- Rear half of the foot that holds a robot arm on a deck; 10 a year.
- Datum: the arm's vertical axis at the deck's top.
- Deck: M8 threads at ±85 mm, 16 mm behind the axis, and at ±46 mm, 143 mm behind.
- Joint drive, on that axis: ring of 101 mm, 115 to 129 mm high. It has a groove at 122 mm (45° flanks, 1.8 deep, root 3 wide) and two flats 88 mm apart. Below the ring the drive is 87 mm across down to 51 mm high, then 65 mm across down to 32 mm.
- Front half: meets this one on the plane through the axis, with M4 screws at ±49/122, ±53/78 and ±67/10 mm (across/height). The top two go into sleeve nuts, 5.5 mm across with 8 mm heads.
- The next link, 110 mm across, starts at 140 mm.
- Threaded sockets (behind/height): M8×1 at 12/40 on both sides; M12×1 at 36/32 and M16×1.5 at 68/35 on one; M16×1.5 at 50/35 on the other.
- Load: 150 N·m of tilt any way, and 150 N·m about the axis. Dry, indoors, touched by hands.

The shell must blend a round joint into a wide, bolted sole and carry five sockets. At ten a year a sand casting in A356 gives this hollow shape from a pattern and a core. Only seats, sole, split face, top edge, spot faces, holes and threads are machined.

Walls are 3.5 mm, and 4.5 mm in the lower part, which stands 1 mm proud under a crease. The sole spreads into a flange 190 mm wide that reaches 155 mm back, round the deck's four threads. Tilted forward about the split, the rear screws take 150 N·m × 143 / (2 × (16² + 143²)) = about 520 N each. Sideways is worse: tilted about the flange's slanting edge, the far front screw takes 150 N·m × 176 / (176² + 108² + 18² + 11²) = about 610 N. For that, 10 mm of metal under the M8 heads is ample.

A rib with 45° flanks wedges into the drive's groove, and two blocks bear on its flats with 0.05 mm of play each. The sockets screw into pads 8 mm thick, spot-faced 63 mm from the middle, because the 4.5 mm wall is curved and too thin for their threads. The pad at 68/35 lies 3 mm further in, with its faces 60 and 52 mm from the middle. Toward its top and rear the wall curves away to about 1.5 mm below a 63 mm face, which would miss a third of the socket's seat; at 60 mm the seat is whole. The four lower closing screws end in blind M4 threads, so the back shows no heads there.

The model, in CadQuery:

```python
"""Foot rear shell. The origin is the brief's datum; x runs across, y up, and z to the rear from the split face."""

import math
import cadquery as cq

FAR = 600  # reach of a cut that goes through everything

SHOULDER_HEIGHT = 333
SHOULDER_TUBE = 193  # from the shoulder's level axis down to the seam on top of the foot
FOOT_HEIGHT = SHOULDER_HEIGHT - SHOULDER_TUBE
SEAM = 0.5  # each link ends this far short of a seam
WALL = 3.5
BIG = 55  # radius of the large joints
ROUND = math.sqrt(0.5)
# (height, half the width, distance to the rear, fullness of the arch)
FOOT_LEVELS = [(145, 55, 55, ROUND), (134, 55, 55, ROUND), (123, 55, 55, ROUND), (112, 55, 61, ROUND),
               (98, 56, 80, 0.85), (82, 58, 102, 1.1), (66, 61, 126, 1.5), (48, 65, 129, 1.7),
               (30, 69, 131, 1.7), (12, 74, 133, 1.7), (-5, 79, 135, 1.7)]
FOOT_REAR_ROWS = [(w, y, rear, full) for y, w, rear, full in FOOT_LEVELS]
OVERRUN = 5  # a body runs this far past its seam, where it is trimmed


def smoothed(rows):
    """Rows on the smooth curves of which the given ones are the control polygon."""
    beyond = lambda a, b: tuple(2 * u - v for u, v in zip(a, b))
    rows = [beyond(rows[0], rows[1]), *rows, beyond(rows[-1], rows[-2])]
    blend = lambda k, shares: tuple(sum(s * row[i] for s, row in zip(shares, rows[k:])) / sum(shares) for i in range(4))
    return [blend(k, shares) for k in range(len(rows) - 2) for shares in ((1, 4, 1), (1, 23, 23, 1))][:-1]


def inset(rows, by):
    """The rows of a surface that lies `by` inside."""
    out = []
    for k, (w, y, high, full) in enumerate(rows):
        before, after = rows[max(k - 1, 0)], rows[min(k + 1, len(rows) - 1)]
        flare, run = after[0] - before[0], before[1] - after[1]
        slant = math.hypot(flare, run)
        out.append((w - by * run / slant, y - by * flare / slant, high - by * math.hypot(1, (after[2] - before[2]) / run), full))
    return out


def conic(start, corner, end, full):
    """A quarter of an arch; the fuller, the closer it runs to its corner."""
    edge = cq.Edge.makeBezier([cq.Vector(*p) for p in (start, corner, end)])
    curve = edge._geomAdaptor()
    curve.Curve().Bezier().SetWeight(2, full)
    return edge


def arch(w, y, high, full, low):
    lean = high * 0.05 * min(full - ROUND, 0.5)  # draft on the sides of a square arch
    a, top, b = (-w, y, low), (0, y, high), (w, y, low)
    return cq.Wire.assembleEdges([
        conic(a, (-w + lean, y, high), top, full),
        conic(top, (w - lean, y, high), b, full),
        cq.Edge.makeLine(cq.Vector(*b), cq.Vector(*a)),
    ])


def half_body(rows, wall=0.0):
    """Half of a link above its split plane; with a wall, the room inside it, which runs past the open faces."""
    rows = smoothed(rows)
    if wall:
        rows = inset(rows, wall)
        for end, near in ((0, 1), (-1, -2)):
            rows[end] = (*(u + (u - v) * 0.1 for u, v in zip(rows[end][:2], rows[near][:2])), *rows[end][2:])
    body = cq.Solid.makeLoft([arch(*row, -0.5 - bool(wall) / 4) for row in rows])
    above = cq.Workplane("XY", origin=(0, 0, -0.25 * bool(wall))).box(FAR, FAR, FAR, centered=(True, True, False))
    return cq.Workplane(obj=body).intersect(above)


def under(height, fall):
    """All that lies under a plane at that height, which falls to the rear by that angle."""
    return (
        cq.Workplane("XY")
        .box(FAR, FAR, FAR)
        .translate((0, -FAR / 2, 0))
        .rotate((0, 0, 0), (1, 0, 0), fall)
        .translate((0, height, 0))
    )


GROOVE_DEPTH, GROOVE_ROOT, RIB_RELIEF, RIB_ARC = 1.8, 3, 0.4, 90  # flanks of 45 degrees
BLOCK_WIDTH = 12
KEY_PLAY = 0.05
CLOSING_HOLE, CLOSING_GRIP, NOTCH, NOTCH_RUN, BOSS = 5.6, 12, 8.4, 13, 13  # for an M4 screw and its sleeve nut
SQUEEZE, SQUEEZE_PAST, SQUEEZE_ASIDE = 0.15, 4, 8  # beside a ring the split faces are cut back, so that the screws draw the ribs into its groove

RING_NEAR, RING_FAR = 11, 25  # the rings lie between near and far from the seam
GROOVE = FOOT_HEIGHT - (RING_NEAR + RING_FAR) / 2
RING, FLAT, CLOSING = BIG - 4.5, BIG - 11, BIG - 6
CLOSINGS = [(CLOSING, GROOVE), (-CLOSING, GROOVE)]
FOOT_BOSSES = [(-53, 78), (53, 78), (-67, 10), (67, 10)]
BOSS_THREAD, BOSS_PITCH, BOSS_DEPTH = 4, 0.7, 10


def rib():
    """Wedge rib that grips the ring's groove."""
    root = RING - GROOVE_DEPTH
    half = lambda r: GROOVE_ROOT / 2 + r - root
    tip, foot = root + RIB_RELIEF, BIG + 3
    return (
        cq.Workplane("XY")
        .polyline([(tip, GROOVE - half(tip)), (foot, GROOVE - half(foot)), (foot, GROOVE + half(foot)), (tip, GROOVE + half(tip))])
        .close()
        .revolve(RIB_ARC, (0, 0), (0, -1))
        .rotate((0, 0, 0), (0, 1, 0), -(90 - RIB_ARC / 2))
    )


def key_block(side):
    width, height = BIG - FLAT, 0.7 * BIG
    return (
        cq.Workplane("XY", origin=(side * (FLAT + KEY_PLAY + width / 2), GROOVE, -2))
        .box(width, BLOCK_WIDTH, height, centered=(True, True, False))
    )


def slotted(x, y, width, low, high=3 * BIG):
    """A slot around a screw, which opens to the outside."""
    return (
        cq.Workplane("XY", origin=(x + math.copysign(NOTCH_RUN / 2, x), y, low))
        .slot2D(NOTCH_RUN + width, width)
        .extrude(high - low)
    )


def boss_thread():
    """A blind thread is drilled three pitches deeper."""
    core, floor = (BOSS_THREAD - BOSS_PITCH) / 2, BOSS_DEPTH + 3 * BOSS_PITCH
    return (
        cq.Workplane("XZ")
        .polyline([(0, 0), (BOSS_THREAD / 2, 0), (BOSS_THREAD / 2, BOSS_DEPTH), (core, BOSS_DEPTH), (core, floor),
                   (0, floor + core * math.tan(math.radians(20)))])
        .close()
        .revolve(360, (0, 0), (0, 1))
    )


FOOT_FLANGE = [(95, 0), (92, 34), (62, 155)]  # half of its outline: (distance across, distance behind the arm's axis)
FOOT_FLANGE_HEIGHT, FOOT_FLANGE_DRAFT, FOOT_SPOT, FOOT_SPOT_D = 14, 1.2, 10, 15
FOOT_BOLTS = [(85, 16), (-85, 16), (46, 143), (-46, 143)]
FOOT_BOLT_HOLE = 9
FOOT_PANEL, FOOT_PANEL_SUNK, FOOT_PAD = 63, 60, 8  # the sunk face is for the rearmost socket, where the wall curves away
# sockets in the sides: (side, distance behind the arm's axis, height, thread, spot face, distance of that face from the middle)
FOOT_SOCKETS = {"lamp near": (-1, 12, 40, 8, 13, FOOT_PANEL), "lamp far": (1, 12, 40, 8, 13, FOOT_PANEL), "stop": (-1, 36, 32, 12, 18, FOOT_PANEL),
                "enable": (-1, 68, 35, 16, 23, FOOT_PANEL_SUNK), "network": (1, 50, 35, 16, 23, FOOT_PANEL)}
FOOT_CREASE, FOOT_CREASE_FALL, FOOT_PANEL_PROUD = 76, 11, 1  # under this crease the rear shell stands proud


def foot_socket_plane(side, behind, height, out):
    return cq.Plane(origin=(side * out, height, behind), xDir=(0, 0, 1), normal=(side, 0, 0))


def foot_rear_skin():
    flange = (
        cq.Workplane("XZ", origin=(0, FOOT_FLANGE_HEIGHT + 1, 0))
        .polyline([*FOOT_FLANGE, *[(-x, back) for x, back in FOOT_FLANGE[::-1]]])
        .close()
        .extrude(FOOT_FLANGE_HEIGHT + OVERRUN + 2)
        .edges("|Y").edges(">Z").fillet(18)
        .edges("|Y").filter(lambda e: abs(e.Center().z - FOOT_FLANGE[1][1]) < 0.01).fillet(60)
        .intersect(under(FOOT_FLANGE_HEIGHT, FOOT_FLANGE_DRAFT))
        .faces(">Y").edges("not <Z").chamfer(2)
    )
    proud = (
        half_body(FOOT_REAR_ROWS, -FOOT_PANEL_PROUD)
        .intersect(under(FOOT_CREASE, FOOT_CREASE_FALL))
        .intersect(cq.Workplane("XY", origin=(0, FOOT_FLANGE_HEIGHT / 2, 0)).box(FAR, FAR, FAR, centered=(True, False, False)))
    )
    return flange.union(half_body(FOOT_REAR_ROWS)).union(proud)


def foot_rear_room():
    """The room of the shell less its socket pads, screw bosses, rib and blocks."""
    room = half_body(FOOT_REAR_ROWS, WALL)
    for side, behind, height, thread, spot, out in FOOT_SOCKETS.values():
        pad = cq.Workplane(foot_socket_plane(side, behind, height, out - FOOT_PAD)).circle(spot / 2 + 2).extrude(3 * FOOT_PAD)
        room = room.cut(pad)
    for x, y in FOOT_BOSSES:
        room = room.cut(slotted(x, y, BOSS - 2, -2, 16))
    return room.cut(rib()).cut(key_block(1)).cut(key_block(-1))


def make_foot_rear_shell():
    """A half shell: hollowed, trimmed at its seams and drilled."""
    shell = foot_rear_skin().cut(foot_rear_room())

    # seam on top, split face beside the ring, and sole
    shell = shell.cut(
        cq.Workplane("XY", origin=(0, FOOT_HEIGHT - SEAM, -2))
        .box(2 * BIG + 4, 2 * OVERRUN, BIG + 4, centered=(True, False, False))
    )
    squeezed = RING_FAR + SQUEEZE_PAST
    shell = shell.cut(
        cq.Workplane("XY", origin=(0, FOOT_HEIGHT - squeezed, SQUEEZE - 1))
        .box(2 * (BIG + SQUEEZE_ASIDE), squeezed, 1, centered=(True, False, False))
    )
    shell = shell.cut(cq.Workplane("XY", origin=(0, -20, -10)).box(FAR, 20, FAR, centered=(True, False, False)))

    # closing screws
    for x, y in CLOSINGS:
        shell = shell.cut(slotted(x, y, NOTCH, CLOSING_GRIP))
    shell = shell.cut(
        cq.Workplane("XY", origin=(0, 0, -1)).pushPoints(CLOSINGS).circle(CLOSING_HOLE / 2).extrude(CLOSING_GRIP + 1)
    )
    for x, y in FOOT_BOSSES:
        shell = shell.cut(boss_thread().translate((x, y, 0)))

    # foot bolts
    shell = shell.cut(
        cq.Workplane("XZ", origin=(0, FOOT_SPOT + 6, 0)).pushPoints(FOOT_BOLTS).circle(FOOT_SPOT_D / 2).extrude(6)
    )
    shell = shell.cut(
        cq.Workplane("XZ", origin=(0, FOOT_SPOT, 0)).pushPoints(FOOT_BOLTS).circle(FOOT_BOLT_HOLE / 2).extrude(FOOT_SPOT + 1)
    )

    # sockets
    for side, behind, height, thread, spot, out in FOOT_SOCKETS.values():
        face = foot_socket_plane(side, behind, height, out)
        shell = shell.cut(cq.Workplane(face).circle(spot / 2).extrude(10))
        shell = shell.cut(cq.Workplane(face).circle(thread / 2).extrude(-FOOT_PAD))
    return shell


result = make_foot_rear_shell()
```
